Two of these per gripper, 6,000 a year. They grip turned steel parts, 26 to 33 mm across, that stand upright with their axis parallel to the finger.

Origin: on the jaw's face, x measured outward from the gripper's centre with the jaws closed. Each jaw opens 8 mm. The jaw's face runs from x 21.6 to 47.5, with two M5 threads at x 26.4 and 42.4. Round each is a centring sleeve, 8 mm across, standing 2.3 mm proud. The housing between the jaws lies 1 mm below that face.

The middle of the grip must be at least 76 mm from the jaw's face, and the finger may be 116 long at most. Stay inside x 54 when closed. Each finger presses with up to 367 N. Keep it light, since it starts and stops in 0.035 s.

A finger this quick wants to be light, so it is 7075-T6, profiled from 16 mm flat bar and clear hard anodised. It is 99 long, with the grip's middle at 89.

The shank is 15.7 x 16. At the top of the foot, 367 N x 73.5 mm gives about 42 MPa, and the tip bends some 0.14 mm. Stiffness, not strength, sets this section.

The inner M5 screw lies under the shank. Its head seats 40.5 mm up, at the bottom of a 9 mm bore that opens at the tip end for the key. The outer screw has a short counterbore in the foot.

The tip steps inward to x 9.6 and has a V-notch, 14 wide and 120°, which centres the part. Closed, a pair would meet a part of 23.6 mm, so 26 is gripped with travel in hand. Parts over 28 mm bear on the notch's edges, which may mark them.

The part in OpenSCAD (millimetres):

```openscad
// Finger.

$fn = 96;

eps = 0.01;
EDGE = 0.25;  // broken edges
LEAD = 0.3;  // lead-in of seats and holes
FINGER_SCREW_XS = [26.4, 42.4];
FINGER_SEAT_D = 8;
FINGER_SEAT = 2.5;
FINGER_LENGTH = 99;
FINGER_T = 16;
FINGER_R = 4;
HEEL_R = 6;
FOOT_R = 0.4;
FOOT_X = 47.6;
FOOT_H = 15.7;
SHANK_OUT_X = 35.5;
SHANK_IN_X = 19.8;
TIP_X = 9.6;
TIP_H = 19.6;
TIP_BEVEL = [1.1, 2];
HEEL = [12, 14];
NOTCH_WIDTH = 14;
NOTCH_ANGLE = 120;
NOTCH_R = 2.5;
NOTCH_DEPTH = NOTCH_WIDTH / 2 / tan(NOTCH_ANGLE / 2);
// for ISO 4762 M5 with plain or knurled heads
FINGER_HOLE_D = 5.5;
FINGER_CBORE_D = 9;
FINGER_GRIPS = [40.5, 10.5];
FINGER_OUTLINE = [
    [SHANK_IN_X, 0, FOOT_R],
    [FOOT_X, 0, FOOT_R],
    [FOOT_X, FOOT_H, FOOT_R],
    [SHANK_OUT_X, FOOT_H, FINGER_R],
    [SHANK_OUT_X, FINGER_LENGTH - HEEL[1], HEEL_R],
    [SHANK_OUT_X - HEEL[0], FINGER_LENGTH, 0],
    [TIP_X + TIP_BEVEL[0], FINGER_LENGTH, 0],
    [TIP_X, FINGER_LENGTH - TIP_BEVEL[1], 0],
    [TIP_X, FINGER_LENGTH - TIP_H + TIP_BEVEL[1], 0],
    [TIP_X + TIP_BEVEL[0], FINGER_LENGTH - TIP_H, 0],
    [SHANK_IN_X, FINGER_LENGTH - TIP_H, FINGER_R],
];

function polar(r, angle) = r * [cos(angle), sin(angle)];

// The points of an outline through counterclockwise corners [x, y, radius], moved inwards by inset.
function rounded(corners, inset = 0) =
    let (n = len(corners))
    [for (i = [0 : n - 1])
        let (
            before = corners[(i + n - 1) % n],
            corner = corners[i],
            after = corners[(i + 1) % n],
            a = atan2(corner.y - before.y, corner.x - before.x),
            b = atan2(after.y - corner.y, after.x - corner.x),
            turn = (b - a + 540) % 360 - 180,
            r = sign(turn) * corner.z,  // negative in inner corners
            steps = ceil(abs(turn) / 360 * $fn),
            p = [corner.x, corner.y],
            normal = a - 90,
            centre = p - polar(r / cos(turn / 2), normal + turn / 2)
        )
        each r == 0
            ? [p - polar(inset / cos(turn / 2), normal + turn / 2)]
            : [for (k = [0 : steps]) centre + polar(r - inset, normal + turn * k / steps)]
    ];

// A centred plate through corners, the first one rounded and convex, with a chamfer around both faces.
module chamfered_plate(corners, thickness, chamfer) {
    outer = rounded(corners);
    inner = rounded(corners, chamfer);
    n = len(outer);
    h = thickness / 2;
    polyhedron(
        points = [
            for (p = inner) [p.x, p.y, -h],
            for (p = outer) [p.x, p.y, -h + chamfer],
            for (p = outer) [p.x, p.y, h - chamfer],
            for (p = inner) [p.x, p.y, h],
        ],
        faces = [
            [for (i = [0 : n - 1]) i],
            for (layer = [0 : 2], i = [0 : n - 1])
                let (j = (i + 1) % n, low = layer * n, high = low + n)
                each [
                    [low + i, high + i, high + j],
                    [low + i, high + j, low + j],
                ],
            [for (i = [0 : n - 1]) 3 * n + (n + 2 - i) % n],
        ],
        convexity = 6
    );
}

// The room of a hole of steps [diameter, depth] along +Z, with a lead-in.
module stepped(steps, lead) {
    last = len(steps) - 1;
    rotate_extrude()
        polygon([
            [0, -eps],
            [steps[0][0] / 2 + lead + eps, -eps],
            for (i = [0 : last])
                each [
                    [steps[i][0] / 2, i == 0 ? lead : steps[i - 1][1]],
                    [steps[i][0] / 2, steps[i][1]],
                ],
            [0, steps[last][1]],
        ]);
}

notch_mouth = NOTCH_WIDTH / 2 + eps * tan(NOTCH_ANGLE / 2);
notch = [
    [TIP_X - eps, -notch_mouth, 0],
    [TIP_X + NOTCH_DEPTH, 0, NOTCH_R],
    [TIP_X - eps, notch_mouth, 0],
];

difference() {
    rotate([90, 0, 0])
        chamfered_plate(FINGER_OUTLINE, FINGER_T, EDGE);

    linear_extrude(FINGER_LENGTH + eps)
        polygon(rounded(notch));

    for (i = [0 : len(FINGER_SCREW_XS) - 1])
        translate([FINGER_SCREW_XS[i], 0, 0])
            stepped([
                [FINGER_SEAT_D, FINGER_SEAT],
                [FINGER_HOLE_D, FINGER_GRIPS[i]],
                [FINGER_CBORE_D, FINGER_LENGTH + eps],
            ], LEAD);
}
```
